Turned by a 2.5 x 0.4 mm blade, this piece selects one of four settings 36° apart in a sealed switch and carries its wiper. From its axis and the contact floor (forward positive), a 1.8 mm ledge ends at 1.0 mm and a 1.0 mm pivot at 2.5 mm; two sprung noses of 1.0 mm radius press in from left and right, centred 3.53 mm out, between 1.95 and 2.95 mm; the housing has a 4.05 mm radius chamber with its thrust face at 3.7 mm, a 5.65 mm seat for a 4 x 1 mm O-ring up to 5.1 mm, and a 4.2 mm bore to 5.8 mm. Stop posts above and below begin 3.2 mm from the axis, with flanks 57° from horizontal passing 1.0 mm (right) and 1.4 mm (left) from it; the 0.12 mm wiper has two 0.7 mm holes at 1.96 mm radius, on a line 23° clockwise from horizontal at mid-travel, loads are 20 N and 50 mN·m, and the yearly need is 300,000.

Unfilled PA6 is injection moulded, for a smooth sealing neck and pegs that heat can flatten over the wiper. The pegs are moulded straight, 0.6 mm thick and 1.13 mm long, which is enough plastic for heads 1.1 mm wide and 0.3 mm high once the wiper is on. Heads moulded at that width would be 0.4 mm too wide for the wiper's holes, and would catch in the mould. The mould parts between collar and star, so no seam crosses the neck or the notches.

The 4.0 mm neck leaves 0.825 mm for the 1 mm cord, a squeeze of 17.5 %. A 5.45 mm shoulder closes the ring's gland. Behind it a bar bears on the thrust face and meets both posts at each end of travel. Its ends are 2.0 and 2.8 mm wide to suit the flanks, and a flat on the wide end keeps the gate's stub clear of the chamber.

The star has ten notches, so both noses always sit in opposite ones. The back lies at 1.1 mm, which leaves 0.1 mm of play before a push lands on the ledge.

The arrow-shaped slot is 0.7 mm wide and 1.1 mm deep. It is blind, with 1.0 mm of plastic between it and the pivot's bore.

The model, in CadQuery:

```python
"""Rotor."""

from math import atan2, cos, degrees, radians, sin, sqrt
import cadquery as cq

housing_depth, base_depth = 5.5, 1.1
wall, lip_t, draft_angle = 0.8, 0.7, 0.5
back_z = -wall
seam_z = back_z + base_depth
face_z = seam_z + housing_depth
seat_z = face_z - lip_t
step = 36
head_d, head_proud, head_edge_r = 4, 0.1, 0.2
arrow_tip, arrow_barb, arrow_tail, arrow_w, slot_w = 1.7, 0.7, -1.55, 1.4, 0.7
slot_depth = 1.1  # takes a 2.5 x 0.4 screwdriver blade, and ends before the seal's line
mark_d, mark_x, mark_depth = 1.1, 1.15, 0.05  # ejector marks
play = 0.2
seat_d = 5.65
gland_l = 1.25
shoulder_h = 0.15
pivot_d = 1
pivot_bore_l = 2.7
thrust_z = seat_z - gland_l - shoulder_h
collar_r = 3.05
bar_r = 3.9
bar_widths = (2, 2.8)
bar_t = 0.6
gate_x = -3.4  # a flat on the bar's wide end keeps the gate's stub off the chamber's wall
star_r, star_flank, crest_r = 3.1, 32, 0.1
star_root_r = star_r * cos(radians(step / 2 + star_flank)) / cos(radians(star_flank))
star_z = thrust_z - bar_t
wiper_z = 1.1
wiper_t = 0.12
finger_y = -2.2
dome_x = 1.7
peg_d = 0.6
peg_head_d = 1.1  # the heads are formed by heat, over the wiper
peg_head_h = 0.3
peg_l = wiper_t + peg_head_h * (peg_head_d / peg_d) ** 2  # moulded straight, with the head's plastic in its length
peg_spots = [(-1.9, -0.5), (1.9, 0.5)]
wiper_turn = -degrees(atan2(dome_x, -finger_y))  # brings the domes in line with the arrow


def polar(r, angle):
    return r * cos(radians(angle)), r * sin(radians(angle))


def level(z):
    return cq.Workplane("XY", origin=(0, 0, z))


top_z = face_z + head_proud

# Head and sealing neck
rotor = (
    level(thrust_z)
    .circle(head_d / 2)
    .extrude(top_z - thrust_z)
    .faces(">Z")
    .edges()
    .fillet(head_edge_r)
)

# Shoulder that closes the O-ring's gland and keeps the ring past the lead-in
rotor = rotor.union(level(thrust_z).circle((seat_d - play) / 2).extrude(shoulder_h))

# Collar over the spring's noses, with the bar that bears on the housing and meets the stop posts
narrow, wide = bar_widths
bar_corner_x = sqrt(bar_r**2 - (narrow / 2) ** 2)
collar = level(star_z).circle(collar_r).extrude(bar_t, taper=draft_angle)
narrow_end = (
    level(star_z)
    .moveTo(0, -narrow / 2)
    .lineTo(bar_corner_x, -narrow / 2)
    .threePointArc((bar_r, 0), (bar_corner_x, narrow / 2))
    .lineTo(0, narrow / 2)
    .close()
    .extrude(bar_t, taper=draft_angle)
)
wide_end = (
    level(star_z)
    .center(gate_x / 2, 0)
    .rect(-gate_x, wide)
    .extrude(bar_t, taper=draft_angle)
)
rotor = rotor.union(collar.union(narrow_end).union(wide_end))

# Detent star, with a notch at every step
star_points = [polar(star_root_r if n % 2 else star_r, n * step / 2) for n in range(720 // step)]
star = cq.Sketch().polygon(star_points + star_points[:1]).vertices().fillet(crest_r)
rotor = rotor.union(
    level(star_z).placeSketch(star).extrude(wiper_z - star_z, taper=draft_angle)
)

# Pivot bore, and the pegs for the wiper
rotor = rotor.cut(
    level(wiper_z).circle((pivot_d + play) / 2).extrude(pivot_bore_l, taper=draft_angle)
)
pegs = (
    level(wiper_z)
    .transformed(rotate=(0, 0, wiper_turn))
    .pushPoints(peg_spots)
    .circle(peg_d / 2)
    .extrude(-peg_l)
)
rotor = rotor.union(pegs)

# Arrow slot and ejector marks
shaft_end = arrow_barb + slot_w / 2  # inside the arrow's head
arrow_shaft = (
    level(top_z)
    .center(0, (arrow_tail + shaft_end) / 2)
    .rect(slot_w, shaft_end - arrow_tail)
    .extrude(-slot_depth, taper=draft_angle)
)
arrow_head = (
    level(top_z)
    .polyline([(-arrow_w / 2, arrow_barb), (arrow_w / 2, arrow_barb), (0, arrow_tip)])
    .close()
    .extrude(-slot_depth, taper=draft_angle)
)
marks = (
    level(top_z)
    .pushPoints([(-mark_x, 0), (mark_x, 0)])
    .circle(mark_d / 2)
    .extrude(-mark_depth)
)
rotor = rotor.cut(arrow_shaft).cut(arrow_head).cut(marks)

result = rotor
```
